We need the body of the connection box behind the robot's base, 500 a year. Heights are from the floor, y runs back from the turn axis, x sideways.

It bolts to a flat pad at y = 166 with four M5 at x ±44, heights 56 and 80. A 56 mm cable window sits in the middle at height 68, with an M5 earth thread at x = 44. The rear face, at y = 298, carries two receptacles at height 70: at x = 45 a 44 mm hole with four M4 on 40 square, at x = -45 a 38 mm hole with four M4 on 35 square. A 120 x 70 circuit board stands on M3 standoffs, 110 x 60 apart, centred at y = 224. A separate lid closes the top and both ends, held by four M4 on 212 x 104.

The robot's skirt sweeps past at height 120, out to y = 175. Expect dust and spatter.

The lid closes the ends, so the body can be one folded strip with no welded corners: 2 mm DC01, laser-cut flat with every hole in it, then bent four times. One wall lies on the pad, the floor carries the board, and the other wall carries the receptacles. It is 236 mm long and 132 deep, and its top at 112 leaves the lid room under the skirt.

The top edges turn inward as 22 mm lips. They stiffen the walls and take the lid screws. The 88 mm between them lets the 70 mm wide board go in from above.

Two millimetres hold fewer than three turns of an M4 thread, so the lid and receptacle positions get 5.4 mm holes for clinch nuts, twelve in all. The tray is painted grey, with the clinch holes and the earth spot masked so that nuts seat and the earth makes contact.

CAD program (OpenSCAD, mm):

```openscad
// Box tray.

$fn = 96;

CLEAR_3 = 3.4;
CLEAR_5 = 5.5;
PAD_Y = 166;
HARNESS_D = 56;
HARNESS_Z = 68;
BOX_W = 236;
BOX_Y = 298;
BOX_Z = 28;
BOX_TOP = 112;
BOX_T = 2;
BOX_LIP = 22;
// power and signal receptacle
SOCKET_X = 45;
SOCKET_D = [44, 38];
SOCKET_PITCH = [40, 35];
CLINCH_HOLE = 5.4;
BOARD_HOLES = [110, 60];
SIDES = [1, -1];
BOX_MID = (PAD_Y + BOX_Y) / 2;
eps = 0.01;

// A through hole; its mouth lies at the origin, with z pointing out of it.
module drilled(d, depth) {
    translate([0, 0, -depth - eps])
        cylinder(d = d, h = depth + 2 * eps);
}

// On the face that looks along Y.
module end(y, x = 0, z = 0) {
    translate([x, y, z]) rotate([-90, 0, 0]) children();
}

module corners(a, b) {
    for (i = SIDES, j = SIDES)
        translate([i * a / 2, j * b / 2, 0]) children();
}

// Area inside the centres of the bends, as (y, z).
module bend_centres() {
    translate([PAD_Y + 2 * BOX_T, BOX_Z + 2 * BOX_T])
        square([BOX_Y - PAD_Y - 4 * BOX_T, BOX_TOP - BOX_Z - 4 * BOX_T]);
}

// Sheet with an inside bend radius of one thickness, open between the lips.
module folded() {
    rotate([90, 0, 90])
        linear_extrude(height = BOX_W, center = true)
            difference() {
                offset(r = 2 * BOX_T) bend_centres();
                offset(r = BOX_T) bend_centres();
                translate([PAD_Y + BOX_LIP, BOX_TOP - BOX_T - 1])
                    square([BOX_Y - PAD_Y - 2 * BOX_LIP, BOX_T + 2]);
            }
}

module harness_holes() {
    end(PAD_Y + BOX_T, 0, HARNESS_Z) {
        corners(88, 24) drilled(CLEAR_5, BOX_T);
        // base earth
        translate([44, 0, 0]) drilled(CLEAR_5, BOX_T);
        drilled(HARNESS_D, BOX_T);
    }
}

module socket_holes() {
    for (k = [0, 1])
        end(BOX_Y, SIDES[k] * SOCKET_X, HARNESS_Z + 2) {
            drilled(SOCKET_D[k], BOX_T);
            corners(SOCKET_PITCH[k], SOCKET_PITCH[k]) drilled(CLINCH_HOLE, BOX_T);
        }
}

module standoff_holes() {
    translate([0, BOX_MID - 8, BOX_Z + BOX_T])
        corners(BOARD_HOLES[0], BOARD_HOLES[1]) drilled(CLEAR_3, BOX_T);
}

module lid_holes() {
    translate([0, BOX_MID, BOX_TOP])
        corners(BOX_W - 24, BOX_Y - PAD_Y - 28) drilled(CLINCH_HOLE, BOX_T);
}

module tray() {
    difference() {
        folded();
        harness_holes();
        socket_holes();
        standoff_holes();
        lid_holes();
    }
}

tray();
```
